Two inductive sensors tell a pipe cutter's control where its carriage is. Each needs a bracket on the side of a rail beam, under the passing carriage.

- **Beam:** steel box tube, 80 mm high, corners rounded to 6 mm. Its top and its inner side face are the datums.
- **Sensor:** upright, with an M18 thread 80 mm long and two nuts, 24 mm across flats. Its axis is 30 mm from the side face. Its sensing face is 46.5 mm above the beam's top and must be adjustable in height.
- **Passing parts:** a bolt head comes down to 49 mm above the beam's top. A rail block runs above the beam, 10 mm back from the side face.
- **Load:** a snagged lead may pull the sensor down with 100 N.
- **Surroundings:** indoors, plastic dust.
- **Number:** 120 a year, two per machine.

A simple angle does this job: one leg on the beam's side, and a shelf that carries the sensor. It is laser-cut from 3 mm S235, 40 mm wide, and bent once, which needs no special tool at 120 a year.

The shelf reaches 50 mm from the beam, and its hole is centred at 30 mm. The hole is 18.5 mm, so the M18 thread passes freely and the two nuts clamp the sensor at any height. They clear the upright leg by 13 mm.

The leg is 75 mm high. With the shelf's top 25 mm above the beam, the leg still laps the flat of the beam's side by 44 mm, enough for a sound weld. The shelf stays 24 mm below the passing bolt head.

A 100 N pull at 30 mm gives 3 N m. On a section of 40 × 3 mm that is 3000 / 60 = 50 N/mm², which the steel bears easily.

CAD program (OpenSCAD, mm):

```openscad
// Sensor bracket. The origin is the centre of the sensor's hole, on the shelf's top,
// 25 mm above the beam's top; z is up, and the beam's side face lies at x = 30.
// RAIL_X, BEAM_X and SENSOR_X are measured from the machine's centre line.

$fn = 96;

TUBE = 80;
RAIL_X = 515;
BEAM_X = RAIL_X - TUBE / 2;
SENSOR_X = 445;
SENSOR_SHELF_T = 3;
SENSOR_HOLE = 18.5;
eps = 0.01;

wall = BEAM_X - SENSOR_X;

function arc(centre, r, from, to, steps = $fn / 4) =
    [for (i = [0 : steps])
        let (a = from + (to - from) * i / steps)
        centre + r * [cos(a), sin(a)]];

// The section of a sheet with its outer corner at (x, 0), bent with an inside radius of t.
module folded(x, x_end, y_end, t) {
    centre = [x - 2 * t, -2 * t];
    polygon(concat(
        [[x, y_end]],
        arc(centre, 2 * t, 0, 90),
        [[x_end, 0], [x_end, -t]],
        arc(centre, t, 90, 0),
        [[x - t, y_end]]
    ));
}

difference() {
    rotate([90, 0, 0])
        linear_extrude(40, center = true)
            folded(wall, -20, -75, SENSOR_SHELF_T);

    // sensor bracket M18
    translate([0, 0, -SENSOR_SHELF_T - eps])
        cylinder(d = SENSOR_HOLE, h = SENSOR_SHELF_T + 2 * eps);
}
```
